One side of a robot's wrist fork is open where cables coil round the tilt axis. Cover it. Datum: the tilt axis and the fork's flat side face; x points forward.

The face is 60 mm high at its back end, x = −75, and tapers to a 27 mm radius about x = 6. The cables wind and unwind as the wrist moves and stand up to 4.9 mm proud of the face; nothing may press on them. The face offers an M3 thread at x = 26 on the centre line, and two blind holes, 3.3 mm across and 4 mm deep, at x = −48, 21 mm above and below it.

Staff work next to the arm, so no sharp edges and nothing for a sleeve to catch on. It comes off for service with one screw. It has no load beyond knocks and wiping. Numbers are small: 20 a year.

At 20 a year a mould is out of the question, and a thin rounded shell is wasteful to mill. I sinter it from PA12 powder, which needs no tool and is tough enough for knocks.

The shell follows the fork's taper and its round tip, and ends in a half circle at the back. It is 8 mm high with a 2 mm wall, so there is 6 mm inside for the 4.9 mm of the cables. Sintering holds a size like this to about 0.3 mm, so the room is at least 5.7 mm high and clears the cables by 0.8 mm. A cover 7 mm high would be too close: its 5 mm inside can come out at 4.7 mm and press on the cables. The cables must still lie flat before the cover goes on. The outer edge has a 4.5 mm radius.

Two 3 mm pegs, 3 mm long, drop into the blind holes at the back and keep the cover from turning. One countersunk M3 screw at the front holds it down, its head level with the surface. The screw passes through a 6.6 mm boss that stands on the fork's face, so tightening it doesn't bend the shell on to the cables.

The model, in CadQuery:

```python
"""Fork cable cover. The origin is on the tilt axis, in the middle of the fork's width; the fork's side face lies at y = 34."""

import math
import cadquery as cq

LINK_HALF = 34
FORK_TIP = 6
FORK_R = 27
FORK_PEGS = [(-48, 21), (-48, -21)]
CABLE_COVER_Y = 42  # leaves 6 inside, over cables 4.9 high
CABLE_COVER_SCREW = (26, 0)
CLEAR = {3: 3.4}


def oval(a, ra, b, rb):
    """Two circles on the first axis, at a and b, with their tangents."""
    lean = (ra - rb) / (b - a)
    up = math.sqrt(1 - lean * lean)
    p, q = (a + ra * lean, ra * up), (b + rb * lean, rb * up)
    return (
        cq.Workplane("XZ", origin=(0, LINK_HALF, 0))
        .moveTo(p[0], -p[1])
        .lineTo(q[0], -q[1])
        .threePointArc((b + rb, 0), q)
        .lineTo(*p)
        .threePointArc((a - ra, 0), (p[0], -p[1]))
        .close()
    )


def shape(inset):
    return oval(-46, 28.5 - inset, FORK_TIP, FORK_R - inset)


outside = CABLE_COVER_Y
screw = CABLE_COVER_SCREW
height = outside - LINK_HALF

# XZ looks along -y, so negative lengths rise from the fork towards the outside
room = shape(2).extrude(-(height - 2)).faces(">Y").edges().fillet(2.5)
cover = shape(0).extrude(-height).faces(">Y").edges().fillet(4.5).cut(room)

face = cq.Workplane("XZ", origin=(0, LINK_HALF, 0))
posts = face.pushPoints([*FORK_PEGS, screw]).circle(6.6 / 2).extrude(-(height - 1))
pegs = face.pushPoints(FORK_PEGS).circle(3 / 2).extrude(3)
cover = cover.union(posts).union(pegs)

# Hole for an ISO 10642 head
result = (
    cover.copyWorkplane(cq.Workplane("ZX", origin=(0, outside, 0)))
    .pushPoints([(screw[1], screw[0])])
    .cskHole(CLEAR[3], 2.24 * 3, 90)
)
```
